The rear fan of a 2.2 kW compressor motor needs a cover that guards it and leads its air forward along the frame's fins.

Measure from the shaft axis and the rear shield's joint face, rearward positive.

- Six lug faces on the shield, 60° apart on a 170.8 mm diameter, locate the cover up to 9.5 mm. Those at 90°, 210° and 330° have radial M4 threads at 7 mm.
- The fan is 152 mm across and runs from 54 to 79 mm. The shaft's tail ends at 84 mm.
- Air enters from the rear and leaves forward, between the cover and the shield's 149 mm rim. It carries off about 500 W.
- A 12 mm test finger must not reach moving parts through the inlet or the outlet.
- The mounting saddle lies 90 mm below the axis. The motor's length limit is at 130 mm.
- It works in dusty workshops for years.
- 50,000 are needed a year.

A thin round shell with one closed end suits deep drawing at 50,000 a year. I use 0.8 mm DC01 steel, painted black against rust, with outside radii of 4 to 10 mm so that the sheet flows.

**Mouth.** It is 171.4 mm inside, 0.3 mm a side over the lugs. The air outlet is (171.4 − 149) / 2 = 11.2 mm wide, or 11.5 mm with the play taken to one side. That stays under the 12 mm finger.

**Body.** The shell steps in to 165 mm outside, which leaves 5.7 mm round the fan. Toward the rear a cone leads to a flat back. The whole is 91 mm long.

**Grille.** The back has 69 square holes of 8 mm, giving 69 × 63.5 mm² = 44 cm² of inlet. At 10.5 mm pitch the webs are 2.5 mm, three times the sheet. The holes are pierced after drawing, which would otherwise distort them.

The shaft's tail turns 7.2 mm behind the grille, so the finger's narrow tip must be tried there.

The model, in FreeCAD:

```python
"""Cowl.

z = 0 is its mouth, 1 mm rearward of the shield's joint face, and z points rearward.
COWL_Y and COWL_SCREW_Y are measured from the frame's front face, 170 mm ahead of that joint face.
"""

import math
import FreeCAD as App
import Part
from FreeCAD import Vector

LUG_START = 90
COWL_SCREW_Y = 177
SHEET, COWL_Y, COWL_L, COWL_R, COWL_STEP_R, COWL_BACK_R = 0.8, 171, 91, 86.5, 82.5, 58
COWL_STEP, COWL_CONE, GRILLE_HOLE, GRILLE_PITCH, GRILLE_R = 44, 72, 8, 10.5, 48
M4_HOLE = 4.5


def outline(corners):
    points = [Vector(c[0], 0, c[1]) for c in corners]
    edges = []
    last = points[0]
    for i, corner in enumerate(corners[1:], 1):
        p = points[i]
        if len(corner) < 3:
            edges.append(Part.LineSegment(last, p).toShape())
            last = p
            continue
        radius = corner[2]
        a = (points[i - 1] - p).normalize()
        b = (points[i + 1] - p).normalize()
        half = a.getAngle(b) / 2
        start = p + a * (radius / math.tan(half))
        end = p + b * (radius / math.tan(half))
        middle = p + (a + b).normalize() * (radius / math.sin(half) - radius)
        edges.append(Part.LineSegment(last, start).toShape())
        edges.append(Part.Arc(start, middle, end).toShape())
        last = end
    edges.append(Part.LineSegment(last, points[0]).toShape())
    return Part.Face(Part.Wire(edges))


def turned(corners, arc=360):
    return outline(corners).revolve(Vector(0, 0, 0), Vector(0, 0, 1), arc)


def cowl_form():
    return turned([(0, 0), (COWL_R, 0), (COWL_R, COWL_STEP - 2, 4), (COWL_STEP_R, COWL_STEP + 2, 4), (COWL_STEP_R, COWL_CONE, 8),
                   (COWL_BACK_R, COWL_L, 10), (0, COWL_L)])


def grille():
    grid = [(i * GRILLE_PITCH, j * GRILLE_PITCH) for i in range(-5, 6) for j in range(-5, 6)]
    hole = Part.makeBox(GRILLE_HOLE, GRILLE_HOLE, 3 * SHEET,
                        Vector(-GRILLE_HOLE / 2, -GRILLE_HOLE / 2, COWL_L - 2 * SHEET))
    hole = hole.makeFillet(0.8, [e for e in hole.Edges if e.BoundBox.ZLength > 2 * SHEET])
    return [hole.translated(Vector(u, v, 0)).rotated(Vector(0, 0, 0), Vector(0, 0, 1), 45)
            for u, v in grid if math.hypot(u, v) < GRILLE_R]


def screw_holes():
    holes = []
    for i in range(3):
        angle = math.radians(LUG_START + i * 120)
        out = Vector(math.cos(angle), math.sin(angle), 0)
        base = out * (COWL_R - 2) + Vector(0, 0, COWL_SCREW_Y - COWL_Y)
        holes.append(Part.makeCylinder(M4_HOLE / 2, 4, base, out))
    return holes


cowl = cowl_form()
bottom = min(cowl.Faces, key=lambda f: f.CenterOfMass.z)
cowl = cowl.makeThickness([bottom], -SHEET, 1e-4)
cowl = cowl.cut(grille() + screw_holes())

result = cowl
Part.show(result)
```
